Behind a miter saw's table stands the arm that carries the sliding head and tilts it 45° each way. Measured from the tilt axis at the table hub's rear face (x right, y back, z up, mm), two 25 mm rails run along y at x ±43, z 140, each in two linear bearings 40 mm across and 59 mm long. The hub's bare face has a 47 mm radius; a 12 mm stud passes through, and a lever nut clamps at y 32. An 8 mm stop dowel at (0, −26) and a sprung zero pin with an 8.9 mm collar at (−17.5, −30.3) reach forward into the hub. A bearing cover takes M4 screws at x ±10, z 140, a pointer M4 screws at x ±17, z 61, and an M6 thumbscrew locks the right rail at y 124. Around the rails nothing may pass y 130, where the rail cap's rubber buffers land at full forward stroke. At worst 200 N pushes down at x 106, y −655; 30,000 a year.

The push bends the arm with 200 × 0.655 = 131 N·m, and the bearings must stay in line, so one casting holds everything. I die-cast it in A380 and cut the hub's face, bearing seats and stud bore in one set-up.

The column is a channel open to the rear, with a 3.5 mm front plate, side walls of about 4 mm and a middle rib. At its waist just above the hub it is some 38 mm deep and sees about 40 MPa, a quarter of the alloy's yield.

The bearings sit end to end in 40 mm bores, 118.3 mm deep, against a shoulder. The bosses end at y 130.

On the hub a 0.5 mm relief, 70 mm across, leaves only the outer ring to rub. Clamping force then grips at a mean radius of 41 mm, and the face can't rock on its middle. Ribs tie that ring to the stud's boss.

The part in FreeCAD (millimetres):

```python
"""Bevel arm. The brief's datum, on the tilt axis at the hub's rear face, lies at (0, 180, 90) here; the axes point the same way."""

import FreeCAD as App
import Part
from FreeCAD import Vector
from math import cos, radians, sin, tan

PITCH = {3: 0.5, 4: 0.7, 5: 0.8, 6: 1, 8: 1.25, 10: 1.5}
SIDES = (1, -1)
X = Vector(1, 0, 0)
Y = Vector(0, 1, 0)
Z = Vector(0, 0, 1)


class Drilled:
    def __init__(self, at, along, d, depth, kind="drill"):  # kind: drill, tap or ream
        self.at, self.along, self.d, self.depth, self.kind = at, along, d, depth, kind


def polar(r, angle, centre=(0, 0)):
    return centre[0] + r * cos(radians(angle)), centre[1] + r * sin(radians(angle))


STOCK = 0.5
TABLE_Z = 90
HUB_R, HUB_Y = 47, (128, 180)  # the bevel hub; its axis lies in the table top
ZERO_R = 35
ZERO_ANGLE = 240
STOP_R = 26
STOP_PIN = (8, 20)
STOP_IN = 13
ZERO_AT, STOP_AT = polar(ZERO_R, ZERO_ANGLE, (0, TABLE_Z)), polar(STOP_R, 270, (0, TABLE_Z))
RAIL_X = 43
RAIL_Z = 230
RAIL_D = 25
BUSH_D, BUSH_L = 40, 59  # linear bearing LM25UU
ARM_Y, BOSS_R = HUB_Y[1], 26
BOSS_END, SEAT_L = 310, 2 * BUSH_L + 0.3
CLAMP_FACE_Y, STUD_D, RELIEF_D = 212, 12, 70  # the hubs rub outside the relief only
ZERO_BOSS_Y = 203.5
SLIDE_LOCK_Y = 304
BEVEL_POINTER_AT, BEVEL_POINTER_Y = (17, 151), ARM_Y + 1
COLUMN_Z, STEP_Y, STEP = 250, 231, 0.7
COVER_HOLES = [Drilled((s * 10, ARM_Y, RAIL_Z), Y, 4, 9, "tap") for s in SIDES]
BEVEL_POINTER_HOLES = [Drilled((s * BEVEL_POINTER_AT[0], BEVEL_POINTER_Y, BEVEL_POINTER_AT[1]), Y, 4, 9, "tap") for s in SIDES]
SLIDE_LOCK = Drilled((RAIL_X + BOSS_R - 3, SLIDE_LOCK_Y, RAIL_Z), -X, 6, 12, "tap")
STOP_SEAT = Drilled((STOP_AT[0], ARM_Y, STOP_AT[1]), Y, STOP_PIN[0] - 0.03, STOP_IN, "ream")
ARM_HOLES = [*COVER_HOLES, *BEVEL_POINTER_HOLES, SLIDE_LOCK, STOP_SEAT, Drilled((0, ARM_Y, TABLE_Z), Y, STUD_D, 35, "ream"),
             Drilled((ZERO_AT[0], ARM_Y, ZERO_AT[1]), Y, 9, 16.7, "ream"), Drilled((ZERO_AT[0], ZERO_BOSS_Y, ZERO_AT[1]), -Y, 5.2, 8)]


def pad(x0, x1, z0, z1, start, end, draft=1.5):
    """A rectangular block along y that narrows from start to end."""
    inset = (end - start) * tan(radians(draft))
    return Part.makeWedge(x0, start, z0, z0 + inset, x0 + inset, x1, end, z1, z1 - inset, x1 - inset)


def post(at, d, start, end, draft=1.5):
    """A round boss, or a cored hole, along y that narrows from start to end."""
    height = abs(end - start)
    return Part.makeCone(d / 2, d / 2 - height * tan(radians(draft)), height,
                         Vector(at[0], start, at[1]), Vector(0, end - start, 0))


def pilot(hole):
    """Size and depth of the drill that makes a hole, or goes before its tap or reamer."""
    if hole.kind == "tap":
        return round(hole.d - PITCH[hole.d] + 0.01, 1), hole.depth + 2 * PITCH[hole.d]
    return (round(hole.d - 0.2, 1), hole.depth + 0.5) if hole.kind == "ream" else (hole.d, hole.depth)


def drill(hole):
    """The solid that a hole takes out."""
    d, depth = pilot(hole)
    mouth = [(hole.d / 2, -1), (hole.d / 2, hole.depth), (d / 2, hole.depth)] if d < hole.d else [(d / 2, -1)]
    section = [(0, -1), *mouth, (d / 2, depth), (0, depth + 0.3 * d), (0, -1)]
    tool = Part.Face(Part.makePolygon([Vector(x, 0, z) for x, z in section])).revolve(Vector(0, 0, 0), Z, 360)
    tool.Placement = App.Placement(Vector(*hole.at), App.Rotation(Z, hole.along))
    return tool


def outline(points, fillets):
    """A closed wire through points; fillets maps the index of a point to its radius."""
    corners = []
    for i, point in enumerate(points):
        if i not in fillets:
            corners.append([point])
            continue
        r = fillets[i]
        before = (points[i - 1] - point).normalize()
        after = (points[(i + 1) % len(points)] - point).normalize()
        half = before.getAngle(after) / 2
        middle = (before + after).normalize() * (r / sin(half) - r)
        corners.append([point + before * (r / tan(half)), point + middle, point + after * (r / tan(half))])
    edges = []
    for corner, following in zip(corners, corners[1:] + corners[:1]):
        if len(corner) == 3:
            edges.append(Part.Arc(*corner).toShape())
        edges.append(Part.makeLine(corner[-1], following[0]))
    return Part.Wire(edges)


def column_section(wall, inset, y):
    """The outline of the column at y, moved inwards by inset."""
    half = [(43 - 0.8 * wall, TABLE_Z + 10 + 5 * wall), (42 - wall, 160), (60 - wall, 212), (RAIL_X, COLUMN_Z - 0.75 * wall)]
    points = [Vector(x, y, z) for x, z in half] + [Vector(-x, y, z) for x, z in half[::-1]]
    corners = []
    for i, point in enumerate(points):
        before = (point - points[i - 1]).normalize()
        after = (points[(i + 1) % len(points)] - point).normalize()
        corners.append(point + (after - before) * (inset / after.cross(before).y))
    return outline(corners, {1: 60 + inset, 6: 60 + inset})  # the waist


def column(wall, start, end):
    """The column, with a draft of 1 degree from start to end."""
    far = column_section(wall, abs(end - start) * tan(radians(1)), end)
    return Part.makeLoft([column_section(wall, 0, start), far], True, True)


def boss(y):
    return BOSS_R - (y - ARM_Y) / 60


def zero_section(inset, y):
    """The outline of the zero boss at y, before its turn about the hub, moved inwards by inset."""
    x0, x1, z = ZERO_R - 8.5 + inset, HUB_R - 2.2 - inset, 8.5 - inset
    points = [Vector(x1, y, TABLE_Z - z), Vector(x1, y, TABLE_Z + z), Vector(x0, y, TABLE_Z + z), Vector(x0, y, TABLE_Z - z)]
    return outline(points, {2: 8 - inset, 3: 8 - inset})


face, seat, hub = ARM_Y - STOCK, ARM_Y + SEAT_L, (0, TABLE_Z)

arm = column(0, ARM_Y, 286).cut(column(4.3, 287, ARM_Y + 3.5))
back = outline(
    [Vector(-80, y, z) for y, z in [(208, 90), (212, 130), (236, 180), (284, 215), (262, 262), (300, 262), (300, 90)]],
    {1: 80, 2: 90},
)
arm = arm.cut(Part.Face(back).extrude(Vector(160, 0, 0)))
arm = arm.fuse(post(hub, 2 * HUB_R, ARM_Y, 208))
arm = arm.cut(post(hub, 2 * HUB_R - 7.2, 216, ARM_Y + 6))

boss_profile = outline(
    [Vector(x, y, 0) for x, y in [
        (0, ARM_Y), (boss(ARM_Y) + STEP, ARM_Y), (boss(STEP_Y) + STEP, STEP_Y), (boss(STEP_Y), STEP_Y), (boss(seat + 4), seat + 4),
        (19.5, seat + 6), (19, BOSS_END), (0, BOSS_END)]],
    {4: 2},
)
rail_boss = Part.Face(boss_profile).revolve(Vector(0, 0, 0), Y, 360)
for s in SIDES:
    arm = arm.fuse(rail_boss.rotated(Vector(0, 0, 0), Y, 90 - 32 * s).translated(Vector(s * RAIL_X, 0, RAIL_Z)))
arm = arm.fuse(pad(-RAIL_X, RAIL_X, COLUMN_Z - 2.5, COLUMN_Z + STEP, ARM_Y, STEP_Y, 1))
arm = arm.fuse(pad(RAIL_X, SLIDE_LOCK.at[0] + 2.2, RAIL_Z - 8.5, RAIL_Z + 8.5, ARM_Y, BOSS_END, 1))
for s in SIDES:
    arm = arm.cut(post((s * RAIL_X, RAIL_Z), RAIL_D + 3, BOSS_END, seat - STOCK, 0.6))
    arm = arm.cut(Part.makeCylinder(BUSH_D / 2, SEAT_L, Vector(s * RAIL_X, ARM_Y, RAIL_Z), Y))

recess = (
    post(hub, 2 * 71, ARM_Y, BEVEL_POINTER_Y, 10)
    .cut(post(hub, 2 * (HUB_R + 1), ARM_Y, BEVEL_POINTER_Y, -10))
    .common(pad(-29.5, 29.5, TABLE_Z + 10, 170, ARM_Y, BEVEL_POINTER_Y, 10))
)
arm = arm.cut(recess)

# bosses and ribs
arm = arm.fuse(post(hub, 25, ARM_Y + 5, CLAMP_FACE_Y))
zero_inset = (ZERO_BOSS_Y - ARM_Y - 5) * tan(radians(1.5))
zero_boss = Part.makeLoft([zero_section(0, ARM_Y + 5), zero_section(zero_inset, ZERO_BOSS_Y)], True, True)
arm = arm.fuse(zero_boss.rotated(Vector(0, 0, TABLE_Z), -Y, ZERO_ANGLE))
arm = arm.fuse(post(STOP_AT, 16, ARM_Y + 5, ARM_Y + STOP_IN + 6))
arm = arm.fuse(pad(-1.9, 1.9, TABLE_Z + 10, RAIL_Z - 8, ARM_Y + 3, ARM_Y + 24))
rib = pad(11, HUB_R - 2.5, TABLE_Z - 1.8, TABLE_Z + 1.8, ARM_Y + 5, ARM_Y + 20)
for k in range(4):
    arm = arm.fuse(rib.rotated(Vector(0, 0, TABLE_Z), Y, 30 + 60 * k))
for hole in COVER_HOLES + BEVEL_POINTER_HOLES:
    arm = arm.fuse(post(hole.at[::2], 9.5, ARM_Y + 3, hole.at[1] + 15))
arm = arm.cut(post(hub, RELIEF_D, face, ARM_Y + 0.5, 30))

for hole in ARM_HOLES:
    arm = arm.cut(drill(hole))

result = arm.removeSplitter()
Part.show(result)
```
